The plate ties two sliding blocks into one carriage and takes the customer's bracket on top. Take the middle of its underside as datum, x along the travel.

The blocks' middles lie at x = ±40 mm. From each, a 6 mm dowel stands up 6 mm on the centreline, and two M6 screws rise at y = ±57 mm, reaching 9 mm above the underside. The blocks must be free to swivel slightly until those screws are tight. Brackets use M6 screws at x = ±57, y = ±40 mm, or at x = 0, y = ±40 mm.

Loads at the top: 800 N along, 1,400 N across, 650 N down. The carriage's end faces, at x = ±65 mm, are its stops, so do not pass them; width may be 145 mm and thickness 18 mm. Hands touch it daily. We build 1,500 a year.

Everything here is a flat pattern of holes, so the part is a square of 6061-T6 plate, sawn, drilled, tapped and reamed, then held by its own holes while the edges are milled. It measures 130 × 130 mm and ends level with the carriage's stops.

Thickness is 10 mm. The block screws reach 9 mm and so end 1 mm below the top, and bracket screws get over 9 mm of M6 thread. All ten M6 holes go through.

The two dowel holes are reamed to 6.02 mm for a slip fit, 7 mm deep from below, and leave the top unbroken. One dowel per block fixes its place and still lets it turn into line. Upright edges are rounded to 0.5 mm and the others broken by 0.3 mm for the hands that touch them. All ten M6 holes are countersunk in both faces, to 6.6 mm across and 0.3 mm deep: done only from below, the two at x = 0 would keep sharp rims in the top face.

The model, in build123d:

```python
"""Carriage plate."""

import math
from build123d import *

WIDTH = 130
EDGE_BREAK = 0.3  # on machined edges that a hand meets
BLOCK_LENGTH = 50
MOUNT_PITCH = 114  # across the unit, for M6 screws
PLATE_THICKNESS = 10
SLIDER_PITCH = WIDTH - BLOCK_LENGTH
PLATE_SCREWS = (SLIDER_PITCH, MOUNT_PITCH)  # M6
LOAD_HOLES = (MOUNT_PITCH, SLIDER_PITCH)  # M6
MIDDLE_PITCH = 80  # M6
PLATE_CORNER = 0.5  # radius that breaks the upright edges
DOWEL_D, DOWEL_LENGTH = 6, 14  # ISO 2338 m6
DOWEL_FREE = DOWEL_D + 0.02
DOWEL_DRILL, DOWEL_RUN_OUT = 5.8, 0.6
DOWEL_IN_BLOCK = 8
DOWEL_IN_PLATE = DOWEL_LENGTH - DOWEL_IN_BLOCK + 1


def corners(a, b):
    """The four points of a hole pattern a by b."""
    return [(i * a / 2, j * b / 2) for i, j in ((-1, -1), (1, -1), (1, 1), (-1, 1))]


CORNER_HOLES = corners(*PLATE_SCREWS) + corners(*LOAD_HOLES)
MIDDLE_HOLES = [(0, side * MIDDLE_PITCH / 2) for side in (-1, 1)]
DOWELS = [(side * SLIDER_PITCH / 2, 0) for side in (-1, 1)]


def on(plane, points):
    return Locations(*[plane * Pos(*p) for p in points])


def stepped_hole(d, length, drilled, depth, mouth=0, point=True):
    """A blind hole that is tapped or reamed to d, with the drill's hole below it and a chamfer at its mouth."""
    tip = depth + point * drilled / 2 / math.tan(math.radians(59))
    entry = [(d + 2 * mouth, 0), (d, -mouth)] if mouth else [(d, 0)]
    return turned([(0, 0), *entry, (d, -length), (drilled, -length), (drilled, -depth), (0, -tip)])


def turned(profile):
    """A solid of revolution about z through (diameter, z) points."""
    with BuildPart(mode=Mode.PRIVATE) as part:
        with BuildSketch(Plane.XZ):
            with BuildLine():
                Polyline([(d / 2, z) for d, z in profile], close=True)
            make_face()
        revolve(axis=Axis.Z)
    return part.part


underside = Plane.XY.rotated((180, 0, 0))
dowel_hole = stepped_hole(DOWEL_FREE, DOWEL_IN_PLATE, DOWEL_DRILL, DOWEL_IN_PLATE + DOWEL_RUN_OUT, EDGE_BREAK, point=False)
with BuildPart() as plate:
    with BuildSketch():
        RectangleRounded(WIDTH, WIDTH, PLATE_CORNER)
    extrude(amount=PLATE_THICKNESS)
    chamfer(plate.edges().filter_by(Plane.XY), EDGE_BREAK)
    with on(Plane.XY.offset(PLATE_THICKNESS), CORNER_HOLES + MIDDLE_HOLES):
        CounterSinkHole(3, 3 + EDGE_BREAK, counter_sink_angle=90)
    with on(underside, CORNER_HOLES + MIDDLE_HOLES):
        CounterSinkHole(3, 3 + EDGE_BREAK, counter_sink_angle=90)
    with on(underside, DOWELS):
        add(dowel_hole, mode=Mode.SUBTRACT)

result = plate.part
```
